Swinging about a robot's wrist axis, this piece carries the small servo that rolls the gripper. On the driven side it screws to a 21 mm horn with M2.5 threads on a 16 mm circle and a pilot 7.8 mm across and 2 mm high, over which it must slide sideways. The idle boss ends 52.5 mm from the horn's face. There a disc 3 mm thick, threaded alike, sits on the inner face, and a 10 mm bearing enters it from outside. The forearm's end sweeps a 21 mm radius. The small servo has a 31 x 14 mm case reaching 20 mm behind its 46 mm flange, holes 40 mm apart, an output 9 mm off centre and a 3.6 mm wide lead at that end. Torque reaches 1.18 N m at stall. Indoors; 1,000 a year.

The width follows from assembly: 52.5 mm, plus 3 mm for the disc, 2 mm to pass the pilot and 0.5 mm of play make 58 mm inside.

I bend a U from one 3 mm blank of 5052-H32 aluminium, 25 mm wide, with 3 mm inside radii. The web's outer face lies 51.5 mm from the axis, so the servo's back stays 10.5 mm clear of the forearm and leaves room for leads. The flat of the web is 52 mm long. The servo's case sits 2.5 mm off its middle, which brings the roll axis to 6.5 mm and keeps the flange off the bend.

The window has a notch for the lead. One of the servo's screw holes comes within about 2 mm of a bend, so both are drilled after bending. One cheek has an 8 mm hole for the pilot, the other 10.4 mm for the bearing. Slots lighten both. At the pilot hole, stall gives 1,180 / 212 = 5.6 MPa.

The model, in OpenSCAD:

```openscad
// Wrist fork.

$fn = 96;

PLATE = 3;
CLEAR_M25 = 2.9;
WASHER_T = 0.5;
SERVO_FLANGE_Z = 27.5;
FLANGE_T = 2.5;
SERVO_BOSS_Z = 38;
REAR_BOSS_H = 3;
NOTCH_W = 4.2;
MINI_L = 31;
MINI_W = 14;
MINI_OFFSET = 9;
MINI_HOLES = 40;
MINI_PLAY = 0.6;
MINI_NOTCH_L = 1.7;  // lets the lead through the fork's window
SPLINE_H = 4.5;
SOCKET_DEPTH = 4;
HUB_GAP = SPLINE_H - SOCKET_DEPTH;
HORN_L = 11;
HORN_PCD = 16;
PILOT_HOLE = 8;
PILOT_H = 2;
WRIST_DISC_T = 3;
WRIST_PLAY = 0.5;
BEARING_WAY = 10.4;  // the hole in the fork's near cheek
LINK_W = 25;
SLOT_W = 16;
SLOT_R = 4;
FORE_SPACER = 18;
FORK_L = 51.5;
FORK_SLOT = [9.5, 42];
ROLL_OFFSET = 6.5;
FAR_PLATE_Y = (FORE_SPACER + WASHER_T + FLANGE_T) / 2;
SERVO_Y = FAR_PLATE_Y - FLANGE_T - SERVO_FLANGE_Z;
HORN_Z = SERVO_BOSS_Z + HUB_GAP;
FAR_LINK_Y = SERVO_Y + HORN_Z + HORN_L;
NEAR_CHEEK_Y = SERVO_Y - REAR_BOSS_H - WRIST_PLAY - PILOT_H - WRIST_DISC_T;
FORK_INSIDE = FAR_LINK_Y - NEAR_CHEEK_Y;
eps = 0.1;

module rounded_rectangle(length, width, r) {
    offset(r = r)
        square([length - 2 * r, width - 2 * r], center = true);
}

// Three of a horn's four holes; a fourth would leave only 0.05 mm of wall to the cheek's slot.
module three_screws() {
    for (turn = [-90, 0, 90])
        rotate(turn)
            translate([HORN_PCD / 2, 0])
                circle(d = CLEAR_M25);
}

// Pilot hole and three screw holes at a link's end.
module horn_holes(middle = PILOT_HOLE) {
    circle(d = middle);
    three_screws();
}

module link_slot(start, end) {
    translate([-(start + end) / 2, 0])
        rounded_rectangle(end - start, SLOT_W, SLOT_R);
}

// A U open towards +x, with bends of radius r about the fork's two bend centres.
module bend_outline(r, end) {
    y = FORK_INSIDE / 2 - PLATE;
    hull() {
        for (side = [-1, 1])
            translate([2 * PLATE - FORK_L, side * y])
                circle(r);
        translate([0, -y - r])
            square([end, 2 * (y + r)]);
    }
}

// The bent strip, seen along z.
module fork_section() {
    difference() {
        bend_outline(2 * PLATE, LINK_W);
        bend_outline(PLATE, LINK_W + eps);
    }
}

// The fork's outline, seen from the side.
module fork_side() {
    circle(d = LINK_W);
    translate([-FORK_L - 1, -LINK_W / 2])
        square([FORK_L + 1, LINK_W]);
}

module cheek_holes(middle) {
    horn_holes(middle);
    link_slot(FORK_SLOT[0], FORK_SLOT[1]);
}

module web_holes() {
    translate([ROLL_OFFSET - MINI_OFFSET, 0]) {
        rounded_rectangle(MINI_L + MINI_PLAY, MINI_W + MINI_PLAY, 0.5);
        translate([(MINI_L + MINI_PLAY) / 2, 0])
            rounded_rectangle(2 * MINI_NOTCH_L, NOTCH_W, 1);
        for (side = [-1, 1])
            translate([side * MINI_HOLES / 2, 0])
                circle(d = CLEAR_M25);
    }
}

module fork() {
    difference() {
        intersection() {
            linear_extrude(LINK_W + 2, center = true)
                fork_section();
            rotate([90, 0, 0])
                linear_extrude(FORK_INSIDE + 2 * PLATE + 2, center = true)
                    fork_side();
        }
        translate([-FORK_L - eps, 0, 0])
            rotate([90, 0, 90])
                linear_extrude(PLATE + 2 * eps)
                    web_holes();
        for (cheek = [[1, BEARING_WAY], [-1, PILOT_HOLE]])
            rotate([90, 0, 0])
                translate([0, 0, cheek[0] * (FORK_INSIDE + PLATE) / 2])
                    linear_extrude(PLATE + 2 * eps, center = true)
                        cheek_holes(cheek[1]);
    }
}

fork();
```
